Round border of a toy knight's shield, made up of equal pieces.

- Datum: shield centre, x across, y up.
- Behind it lies a flat plate, 43.2 mm wide and 91.2 mm high, with 4.7 mm holes on an 8 mm grid.
- Four push pins hold the whole border to the plate, at (±8, ±40). Shank 4.6 mm, 4.76 over two ribs, 11.5 mm long; head 11 mm.
- A spinning wheel reaches a radius of 26 mm inside the border. Outside, stay within a radius of 50 mm.
- No load but handling. A child assembles it and may want to peg more blocks on.
- 40,000 shields a year.

Four pins suggest four pieces. A quarter ring packs well in a small mould, where a whole ring would waste its middle: 160,000 ABS quarters come from one tool.

The quarter follows a 40 mm radius and is 13 mm wide, from 33.5 to 46.5 mm. That covers the pin's head and clears the spinning wheel. It is 4 mm thick, so 7.5 mm of the pin's shank is left for the plate.

There are holes at (8, 40) and (40, 8), so turning the piece by 90° always brings one to a pin. With only one pin each, a quarter could swing. The end faces stand 0.3 mm apart and would stop it after about 2 mm at the free end, but only if its neighbours stayed put. They too hang on one pin each, and a push takes them along: with plain ends, all four could turn alike until their end faces, still parallel, met at 5° (80 × cos 5° = 79.7 mm), with the free ends over 4 mm out of place. So each quarter has a tongue in the middle of one end, 3 mm wide, 2.5 mm long and the full 4 mm thick, and in the other end a notch for it, 3.2 mm wide and 2.7 mm deep. Two free ends pulled outward together part to 1.8 mm before the pinned ends meet, so the tongue stays in its notch. The quarters still go on from the front, and the free ends then stay within 2 mm.

Three more holes, 8 mm apart, take other blocks. Rim and web are 1.1 mm, and two ribs run from each end ring to the end. At the notch they are its side walls.

The model, in CadQuery:

```python
"""Ring segment."""

import math
import cadquery as cq

P = 8  # hole pitch
RIM = 1.1
WEB = 1.1
DRAFT = 1
HOLE_D, RING_D = 4.7, 7
LEAD_IN = 0.2
LEAD_IN_DEPTH = 0.4
STRIP_T = 4
SEGMENT_R, SEGMENT_W, SEGMENT_GAP = 5 * P, 13, 0.15
SEGMENT_TONGUE, SEGMENT_NOTCH = (2.5, 3), (2.7, 3.2)  # length and width; they lock each quarter to the next


def polar(length, angle):
    return length * math.cos(math.radians(angle)), length * math.sin(math.radians(angle))


def drafted(inset, z, rise):
    """The quarter ring, inset all round, extruded up or down from z, narrowing by the draft as it goes."""
    inner = SEGMENT_R - SEGMENT_W / 2 + inset
    outer = SEGMENT_R + SEGMENT_W / 2 - inset
    slope = abs(rise) * math.tan(math.radians(DRAFT))
    ring = (
        cq.Workplane("XZ")
        .polyline([(inner, z), (outer, z), (outer - slope, z + rise), (inner + slope, z + rise)])
        .close()
        .revolve(360, (0, 0), (0, 1))
    )
    quarter = (
        cq.Workplane("XY", origin=(0, 0, z))
        .moveTo(SEGMENT_GAP + inset, SEGMENT_GAP + inset)
        .rect(2 * SEGMENT_R, 2 * SEGMENT_R, centered=False)
        .extrude(rise, taper=DRAFT)
    )
    return ring.intersect(quarter)


middle = polar(SEGMENT_R, 45)
ends = [(P, SEGMENT_R), (SEGMENT_R, P)]
holes = ends + [(middle[0] + x, middle[1] + y) for x, y in (polar(k * P, -45) for k in (-1, 0, 1))]
half = STRIP_T / 2

# a rim round a middle web, and a ring round each hole
boss = cq.Solid.makeCone(RING_D / 2 + half * math.tan(math.radians(DRAFT)), RING_D / 2, half)
bosses = cq.Workplane("XY").pushPoints(holes).eachpoint(lambda at: boss.moved(at), True)
upper = drafted(0, 0, half).cut(drafted(RIM, half, (WEB - STRIP_T) / 2)).union(bosses)
body = upper.union(upper.mirror("XY"))

beside = (SEGMENT_NOTCH[1] + RIM) / 2  # the ribs are the notch's side walls
# two ribs from each end ring to the end, and the tongue
ribs = (
    cq.Workplane("XY")
    .pushPoints([(P / 2 + RIM / 2, SEGMENT_R + side * beside) for side in (-1, 1)])
    .rect(P - RIM / 2, RIM)
    .extrude(half, both=True)
)
end_ribs = (
    cq.Workplane("XY")
    .pushPoints([(SEGMENT_R + side * beside, P / 2 + RIM / 2) for side in (-1, 1)])
    .rect(RIM, P - RIM / 2)
    .extrude(half, both=True)
)
tongue_l = SEGMENT_TONGUE[0] + RIM / 2
tongue = (
    cq.Workplane("XY")
    .center(SEGMENT_GAP + RIM / 2 - tongue_l / 2, SEGMENT_R)
    .rect(tongue_l, SEGMENT_TONGUE[1])
    .extrude(half, both=True)
)

# the notch, for the next quarter's tongue
notch = (
    cq.Workplane("XY")
    .center(SEGMENT_R, 0)
    .rect(SEGMENT_NOTCH[1], 2 * (SEGMENT_GAP + SEGMENT_NOTCH[0]))
    .extrude(STRIP_T, both=True)
)

# a peg hole about z = 0, with a lead-in at each mouth
bore = (
    cq.Workplane("XZ")
    .polyline([
        (0, -half),
        (HOLE_D / 2 + LEAD_IN, -half),
        (HOLE_D / 2, LEAD_IN_DEPTH - half),
        (HOLE_D / 2, half - LEAD_IN_DEPTH),
        (HOLE_D / 2 + LEAD_IN, half),
        (0, half),
    ])
    .close()
    .revolve(360, (0, 0), (0, 1))
    .val()
)
bores = cq.Workplane("XY").pushPoints(holes).eachpoint(lambda at: bore.moved(at), True)

result = body.union(ribs).union(end_ribs).union(tongue).cut(notch).cut(bores)
```
